- Joins a carton gripper to a robot's tool flange. The gripper should come off without touching the flange's screws.
- Datum: the tool flange's face, ISO 9409-1-80-6-M8. It is Ø100, with a Ø50 recess 7 deep, six M8 threads 12 deep on an 80 circle, and a Ø8 dowel on that circle midway between two threads.
- The gripper's top plate lies 52 mm below the datum. It has four Ø9 holes on a 46 circle and, midway between them, two holes for Ø6 dowels.
- Load: 20 kg of cartons, their centre 328 mm below the datum, and a gripper of 10 kg about 180 mm below it, with the tool in any direction.
- Wet wiping; low mass counts.
- One in each robot, 300 a year.

With the tool level, cartons and gripper bend the joint with 20 × 9.81 × 0.328 + 10 × 9.81 × 0.18 = 82 N m. A tube of Ø62 with a Ø28 bore sees 4 MPa from that, so aluminium is ample; the bolt circles set the size.

At the top, a flange Ø100 × 10 mm takes the six M8 screws, and a spigot 5 mm high centres it in the recess. The body starts at a radius of 31 mm. The screw heads reach in to 33.5 and so clear it.

The lower end has four M8 threads, 16 deep, with 4 mm of wall outside them. Two Ø6 dowels are pressed in beside them, to bring the gripper back to the same angle after four screws are undone. Exactly opposite each other, they would also let it go on half a turn out. So they stand a quarter turn apart, each midway between two screws, and the gripper fits one way only. One is at the same angle as the flange's Ø8 dowel, the other a quarter turn anticlockwise from it, seen from above. The designer of the gripper's top plate is asked to put its two dowel holes in the same places.

All of it is round about one axis, with holes from both ends only. That makes it a turned and drilled piece in 6061-T6.

The part in build123d (millimetres):

```python
"""Gripper adapter."""

from dataclasses import dataclass
from build123d import *

LEAD_IN = 0.8
PILOT_PLAY = 0.06
TOOL_D, TOOL_PCD, TOOL_PILOT, TOOL_PIN = 100, 80, 50, 8  # ISO 9409-1-80-6-M8
ADAPTER_H = 52
ADAPTER_D = 62
ADAPTER_PCD = 46
ADAPTER_PIN = 6
DOWEL_GRIP = 0.02
DOWEL_L = {4: 10, 6: 16}
PITCH = {2.5: 0.45, 3: 0.5, 4: 0.7, 5: 0.8, 6: 1, 8: 1.25, 10: 1.5, 12: 1.75, 16: 2, 20: 2.5}
CLEAR = {2.5: 2.9, 3: 3.4, 4: 4.5, 5: 5.5, 6: 6.6, 8: 9, 10: 11, 16: 18}
FLIP = Rot(180, 0, 0)


def ring(pcd, count, z=0.0, start=0.0):
    return [Rot(0, 0, start + 360 * k / count) * Pos(pcd / 2, 0, z) for k in range(count)]


def flipped(places):
    return [p * FLIP for p in places]


def outline(points):
    """A closed sketch through (x, y); a third number chamfers that corner, or rounds it if negative."""
    with BuildSketch() as sketch:
        Polygon(*[p[:2] for p in points], align=None)
        for x, y, size in (p for p in points if len(p) > 2 and p[2]):
            corner = sketch.vertices().sort_by_distance((x, y, 0))[0]
            if size > 0:
                chamfer(corner, size)
            else:
                fillet(corner, -size)
    return sketch.sketch


def turned(profile):
    """The body of revolution about z of a profile of (radius, z)."""
    half = Plane.XZ * outline(profile)
    with BuildPart() as body:
        revolve(half, Axis.Z)
    return body.part


@dataclass
class Holes:
    """Like holes. Each place lies on the face, with z pointing out of it."""
    places: list
    d: float
    depth: float
    kind: str = "drill"  # or tap, ream
    pitch: float = 0
    counterbore: tuple = (0, 0)  # diameter, depth

    lead = property(lambda h: h.pitch or PITCH[h.d])
    drill_d = property(lambda h: round(20 * {"drill": h.d, "ream": h.d - 0.2}.get(h.kind, 0) or 20 * (h.d - h.lead)) / 20)
    drill_depth = property(lambda h: h.depth + (2 * h.lead if h.kind == "tap" else 1 if h.kind == "ream" else 0))

    def cutter(self):
        r, (bore, deep) = self.d / 2, self.counterbore
        mouth = [(bore / 2, 1), (bore / 2, -deep), (r, -deep)] if bore else [(r, 1)]
        pilot = [] if self.kind == "drill" else [(self.drill_d / 2, -self.depth), (self.drill_d / 2, -self.drill_depth)]
        return turned([(0, 1), *mouth, (r, -self.depth), *pilot, (0, -self.drill_depth)])

    def threads(self):
        ends = [(p.position, (p * Pos(0, 0, -self.depth)).position) for p in self.places if self.kind == "tap"]
        return [{"male": False, "d": self.d, "pitch": self.lead, "from": a, "to": b} for a, b in ends]


def tapped(places, m, depth, pitch=0):
    return Holes(places, m, depth, "tap", pitch)


def clearance(places, m, wall, **head):
    return Holes(places, CLEAR[m], wall + 1, **head)


def dowel_seats(places, d, wall=0):
    """Half a dowel deep, or through a wall."""
    return Holes(places, d - DOWEL_GRIP, (wall or DOWEL_L[d] / 2) + 0.5, "ream")


def drill(patterns):
    """Cuts hole patterns from the part that is being built."""
    for holes in patterns:
        cutter = holes.cutter()
        with Locations(*holes.places):
            add(cutter, mode=Mode.SUBTRACT)


ADAPTER_FLANGE_T = 10
ADAPTER_PROFILE = [(14, 5, 0.4), ((TOOL_PILOT - PILOT_PLAY) / 2, 5, LEAD_IN), ((TOOL_PILOT - PILOT_PLAY) / 2, 0), (TOOL_D / 2, 0, 0.5), (TOOL_D / 2, -ADAPTER_FLANGE_T, 0.5),
                   (ADAPTER_D / 2, -ADAPTER_FLANGE_T), (ADAPTER_D / 2, -ADAPTER_H, 0.5), (14, -ADAPTER_H, 0.4)]
ADAPTER_HOLES = [clearance(ring(TOOL_PCD, 6, 0, 30), 8, ADAPTER_FLANGE_T), Holes(ring(TOOL_PCD, 1), TOOL_PIN + 0.05, ADAPTER_FLANGE_T + 1, "ream"),
                 tapped(flipped(ring(ADAPTER_PCD, 4, -ADAPTER_H, 45)), 8, 16), dowel_seats(flipped(ring(ADAPTER_PCD, 4, -ADAPTER_H)[:2]), ADAPTER_PIN)]  # a quarter turn apart, so that the gripper fits one way only
profile = ADAPTER_PROFILE
holes = ADAPTER_HOLES
cuts = ()

with BuildPart() as piece:
    add(turned(profile))
    for cut in cuts:
        add(cut, mode=Mode.SUBTRACT)
    drill(holes)

result = piece.part
```
